A small wheel turns on two ball bearings, and an end bolt clamps their inner rings along the axle. Something must hold those rings apart, or the bolt would load the balls sideways. That is this part.

- Inner faces of the rings: 28 mm apart.
- Axle: 14.98 mm diameter, passing through.
- The rings' bore corners are rounded, by up to 1 mm; their faces are surely flat from 17 mm to about 21 mm diameter.
- The wheel's bore round the part is 21 mm and turns with the wheel; the part stands still once clamped. Before that it lies loose in this bore, and the axle has to find its way through.
- Clamp force: up to 16 kN.

The bearings are sealed, but damp can get in. 400 a year.

The clamp force passes straight through this piece, so it is a steel tube with square ends, 28 mm long. It is turned and parted from free-cutting bar, which suits a small plain part, and zinc-plated against damp.

The outside is 20 mm. That stays on the inner rings' faces and leaves 0.5 mm all round in the wheel's bore, so it doesn't rub when the wheel turns. Lying loose in that bore it can drop by only 0.5 mm, and the axle's chamfered end still finds the hole.

The bore is 15.2 mm, 0.1 mm clear of the axle all round, so it slides on by hand.

All edges have 0.3 mm chamfers, so no burr keeps the rings from seating. The end faces that remain run from 15.8 to 19.4 mm, but the rings' rounded corners may leave only the part from 17 mm outward to bear, about 69 mm². At 16 kN that carries about 230 MPa, which cold-drawn free-cutting bar, with a yield strength of about 375 MPa, takes without yielding.

CAD program (FreeCAD, mm):

```python
"""Bearing spacer."""

import FreeCAD as App
import Part
from FreeCAD import Vector

IDLER_W = 70
DISH_DEPTH = 15
IDLER_BOSS_H = 5
IDLER_HUB = IDLER_W / 2 - DISH_DEPTH + IDLER_BOSS_H
IDLER_BEARING = (15, 35, 11)  # 6202-2RS
SPACER_D, SPACER_BORE, SPACER_L, SPACER_CHAMFER = 20, 15.2, 2 * (IDLER_HUB - IDLER_BEARING[2]), 0.3

base = Vector(0, 0, -SPACER_L / 2)
spacer = Part.makeCylinder(SPACER_D / 2, SPACER_L, base)
spacer = spacer.cut(Part.makeCylinder(SPACER_BORE / 2, SPACER_L, base))
rims = [e for e in spacer.Edges if isinstance(e.Curve, Part.Circle)]
spacer = spacer.makeChamfer(SPACER_CHAMFER, rims)

result = spacer
Part.show(result)
```
